One small part, two jobs: fix a spring-wire guard to the deck of a ball feeder, and hold the sensor that sees each ball drop.

Datum is the deck's top and the machine's middle line, with y to the rear. The guard's 2 mm wire lies on the deck in two hooks, each round an M5 screw at x = ±23.8, y = 214. From there the wires run forward and rise at x = ±27.8, y = 196; leave them free to flex. The guard can pull up with about 20 N.

The sensor is an M8 barrel with a 13 mm nut on each side of its wall. It looks forward at a ball over the hole at y = 140, from 15 mm height, and its wall's front face belongs at y = 183. A disc turns 25 mm above the deck, out to y = 181. Damp and gritty; 300 machines a year.

Both jobs fit on one piece of bent sheet. The foot, 70 by 20 mm, lies across both hooks and presses them to the deck when the M5 screws are tightened, so the wire needs no eyes or welds. It rests on the wire, 2 mm above the deck.

From the foot a stem runs forward between the rising wires. They leave 54 mm between them; at 24 mm the stem stays well away from both, and is still wide enough for the sensor's nuts. At y = 183 it turns up into a tab with an 8.5 mm hole, 13 mm above the foot's underside, which puts the sensor at 15. The tab ends 24 mm above the deck, just behind the disc's edge and below its underside.

I use 1.5 mm 304: it stays rust-free beside the stainless wire, and is stiff enough for a foot that only bridges two screws. Laser, one bend and tumbling finish it, with no tool to pay for.

The part in build123d (millimetres):

```python
"""Separator clamp. Its foot clamps both hooks of the separator, the spring-wire guard, to the deck, and its tab holds the ball sensor.
The part's z = 0 is the foot's underside, 2 above the deck's top; deck_z, clamp_z and ball_sensor_z count from the ground."""

import math
from build123d import *

def sin(degrees):
    return math.sin(math.radians(degrees))


def cos(degrees):
    return math.cos(math.radians(degrees))


def grid(xs, ys):
    return [(x, y) for y in ys for x in xs]


def both(value, about=0):
    return about - value, about + value


bend_r = {1.5: 2, 2: 2, 2.5: 3, 3: 4, 5: 7}  # inside radius by thickness
clear = {2.5: 2.9, 3: 3.4, 4: 4.5, 5: 5.5, 6: 6.6, 8: 8.5}
sensor_d = 8
thin_t = 1.5
deck_t, deck_z = 2, 431
deck_top = deck_z + deck_t
wire_d, wire_bend = 2, 4
separator_half = 20
coil_turns = 3.25
coil_pitch = 2.4
hook_y = 214
separator_screws = grid(both(separator_half + coil_turns * coil_pitch - wire_bend), (hook_y,))
clamp_z, clamp_size, clamp_stem = deck_top + wire_d, (70, 20), 24
ball_sensor_y, ball_sensor_z = 183, 448


def flip(p):
    return -p[0], *p[1:]


def mirrored(half):
    return [*half, *map(flip, reversed(half))]


def rounded(corners, radius):
    """A polygon with round corners; a corner's third number is a radius of its own."""
    with BuildSketch() as outline:
        Polygon(*(c[:2] for c in corners), align=None)
        for c in corners:
            if r := c[2] if len(c) > 2 else radius:
                fillet(outline.vertices().sort_by_distance((*c[:2], 0))[0], r)
    return outline.sketch


def box_corners(width, height, about=(0, 0)):
    return [(about[0] + x * width / 2, about[1] + y * height / 2) for x, y in ((-1, -1), (1, -1), (1, 1), (-1, 1))]


def sheet(plane, outline, t):
    extrude(plane * outline, t, dir=plane.z_dir)


def fold(plane, at, toward, width, t, angle=90, radius=None):
    """Bends the sheet that lies t thick on plane, along the edge whose middle is at and which faces toward; a positive angle folds up.
    Gives the flange's plane, with y running away from the bend."""
    out, radius = plane.x_dir * cos(toward) + plane.y_dir * sin(toward), radius or bend_r[t]
    edge = Plane(plane.from_local_coords(at), out.cross(plane.z_dir), plane.z_dir)
    axis = Axis(edge.from_local_coords((0, 0, t + radius if angle > 0 else -radius)), edge.x_dir * math.copysign(1, angle))
    revolve(Face(Wire.make_polygon([edge.from_local_coords((x, 0, z)) for x, z in box_corners(width, t, (0, t / 2))])), axis, abs(angle))
    return Plane(axis.position + (edge.origin - axis.position).rotate(axis, abs(angle)), edge.x_dir, edge.z_dir.rotate(axis, abs(angle)))


def flange(plane, at, toward, width, length, t, angle=90, corner=4, radius=None):
    """A bend and its straight flange."""
    leg = fold(plane, at, toward, width, t, angle, radius)
    sheet(leg, rounded([(-width / 2, 0, 0), (width / 2, 0, 0), (width / 2, length), (-width / 2, length)], corner), t)
    return leg


def holes(plane, places, d, reach=4):
    with Locations(plane):
        with Locations(*places):
            Cylinder(d / 2, 2 * reach, mode=Mode.SUBTRACT)


def setback(t):
    """From where a square bend starts to the outside of its flange."""
    return bend_r[t] + t


t, root, (width, depth) = thin_t, ball_sensor_y + setback(thin_t), clamp_size
with BuildPart() as clamp:
    foot = [(clamp_stem / 2, root, 0), (clamp_stem / 2, hook_y - depth / 2), (width / 2, hook_y - depth / 2), (width / 2, hook_y + depth / 2)]
    sheet(Plane.XY, rounded(mirrored(foot), 4), t)
    flange(Plane.XY, (0, root), 270, clamp_stem, ball_sensor_z + 9 - clamp_z - setback(t), t)
    holes(Plane.XY, separator_screws, clear[5])
    holes(Plane.XZ.offset(-ball_sensor_y), [(0, ball_sensor_z - clamp_z)], clear[sensor_d])

result = clamp.part
```
